A sweeper's litter bin, welded from stainless sheet, is tipped by one hydraulic cylinder that pushes a crank on its left side, and the 3 mm side sheet can't carry that push to the pivot. This part must: the pivot boss is 56 mm across, the crank boss is 48 mm across and sits 98 mm behind and 85 mm above it, and the cylinder's eye is centred 45 mm outboard of the sheet. The cylinder gives up to 10 kN, and the lift arm's bush begins 17.5 mm from the sheet. The bin is always wet, and 150 are built a year.

The push has to go from one boss to the other beside the thin side, so I join them with a plate that both bosses pass through. It is 304, like the bin it is welded to, and laser cut.

The outline wraps a 56 mm radius round the pivot and 33 mm round the crank. With the bosses 130 mm apart, 10 kN gives at most 1.3 kN m in the plate's plane, about 48 MPa across the pivot's hole.

The thickness comes from the other direction. With a 12 mm plate, the cylinder would push 39 mm outboard of the plate's middle, which is 390 N m across it. At the crank boss's edge, a section of about 76 × 12 mm, that is near 215 MPa, about the yield of 304. Such a plate has no margin of its own, and a 3 mm sheet is not enough to rely on for it. So the plate is 15 mm thick: the push is 37.5 mm from its middle, which is 375 N m and about 130 MPa, with yield 1.6 times higher. The pivot hole's outer edge is milled to a 5 mm bevel, so that the boss's weld lies low. How much of the load the side sheet shares is still to be tested. The plate leaves 2.5 mm to the arm's bush.

CAD program (CadQuery, mm):

```python
"""Crank plate. Takes the tip cylinder's push from the crank to the trunnion, past the thin side."""

import math
import cadquery as cq

TIP_AT = (1790, 540)
TIP_CRANK = (1888, 625)


def outline_round(to, big, small, plane):
    """The outline round a big radius at the origin and a small one at to."""
    lean, way = math.acos((big - small) / math.hypot(*to)), math.atan2(to[1], to[0])

    def on_big(turn):
        return (big * math.cos(way + turn), big * math.sin(way + turn))

    def on_small(turn):
        return (to[0] + small * math.cos(way + turn), to[1] + small * math.sin(way + turn))

    return (
        cq.Workplane(plane)
        .moveTo(*on_big(lean))
        .threePointArc(on_big(math.pi), on_big(-lean))
        .lineTo(*on_small(-lean))
        .threePointArc(on_small(0), on_small(lean))
        .close()
    )


TRUNNION_D = 56
CRANK_D = 48
CRANK_T = 15
CRANK_BEVEL = 5  # sinks the pivot boss's weld, beside the lift arm

crank = (TIP_CRANK[0] - TIP_AT[0], TIP_CRANK[1] - TIP_AT[1])

plate = (
    outline_round(crank, TRUNNION_D, CRANK_D / 2 + 9, "XZ")
    .pushPoints([(0, 0)])
    .circle((TRUNNION_D + 0.4) / 2)
    .pushPoints([crank])
    .circle((CRANK_D + 0.4) / 2)
    .extrude(-CRANK_T)
    .faces("<Y")
    .edges(cq.selectors.NearestToPointSelector((0, 0, 0)))
    .chamfer(CRANK_BEVEL)  # the pivot hole's edge on the outer face, y = 0
)

result = plate
```
